- A permanent pivot, used ten times in a folding bed: for eight leg links and the two sides of a prop.
- The stack, measured from the head: a 2.5 mm steel plate with an 8.5 mm hole, which must turn; a 1.6 mm nylon washer; then a 4 mm steel part with a 6.4 mm hole, which must be fixed to the pivot.
- The steel parts are already powder coated, about 0.08 mm a face, and must still swing freely.
- Worst load: 1,100 N in shear, on the prop.
- Indoors, folded and opened for years without adjustment.
- 200,000 a year.

The joint must grip one part and leave the other loose, so the rivet has a step. Its 8 mm shoulder is 4.8 mm long against 2.5 + 1.6 = 4.1 mm of plate and washer. That leaves 0.7 mm, more than the coats take up. Setting the rivet squeezes only the 4 mm part, between the step and the closed end, as long as the shoulder itself doesn't yield. Under a straight press it would: the 9 mm end has a section of 64 mm² and the shoulder only 50 mm², so the force that flattens the one also swells the other, which can then bind in the plate. The end is therefore formed by orbital riveting, which needs a fraction of that force, down to a stop at 2.5 mm high. Cut a few of the first joints through, to see that the tail still fills its hole.

It is cold headed from C10C, which is soft enough to upset without cracking, then tumbled and blackened. The blank's tail is 6 mm, to drop into the 6.4 mm hole. When set, it swells to fill the hole and forms a 9 mm end, 2.5 mm high.

The head is 14 mm across and 2.5 mm high, with a rounded edge, and covers the 8.5 mm hole well. Shear in the filled tail is 1,100 / 32 ≈ 34 MPa.

The model, in CadQuery:

```python
"""Shoulder rivet. The shoulder turns in the bracket; the tail is upset on the link, and swells to fill its hole."""

import cadquery as cq

PIVOT_D = 8
WASHER = 1.6
RIVET_PLAY = 0.7
BRACKET_T = 2.5
LINK_T = 4
HEAD_D, HEAD_H, HEAD_R = 14, 2.5, 1.5
TAIL_D, TAIL_HOLE, UPSET_D, UPSET_H = 6, 6.4, 9, 2.5
SHOULDER_L = WASHER + BRACKET_T + RIVET_PLAY


def headed_pin(diameter, length):
    head = cq.Workplane("XY").circle(HEAD_D / 2).extrude(HEAD_H).faces(">Z").edges().fillet(HEAD_R)
    shank = cq.Workplane("XY").circle(diameter / 2).extrude(-length)
    return head.union(shank)


upset = True

pin = headed_pin(PIVOT_D, SHOULDER_L)
tail = cq.Workplane("XY", origin=(0, 0, -SHOULDER_L))
if upset:
    tail = tail.circle(TAIL_HOLE / 2).extrude(-LINK_T)
    tail = tail.union(
        cq.Workplane("XY", origin=(0, 0, -SHOULDER_L - LINK_T)).circle(UPSET_D / 2).extrude(-UPSET_H)
    )
else:
    tail = tail.circle(TAIL_D / 2).extrude(-(LINK_T * TAIL_HOLE**2 + UPSET_H * UPSET_D**2) / TAIL_D**2)

result = pin.union(tail)
```
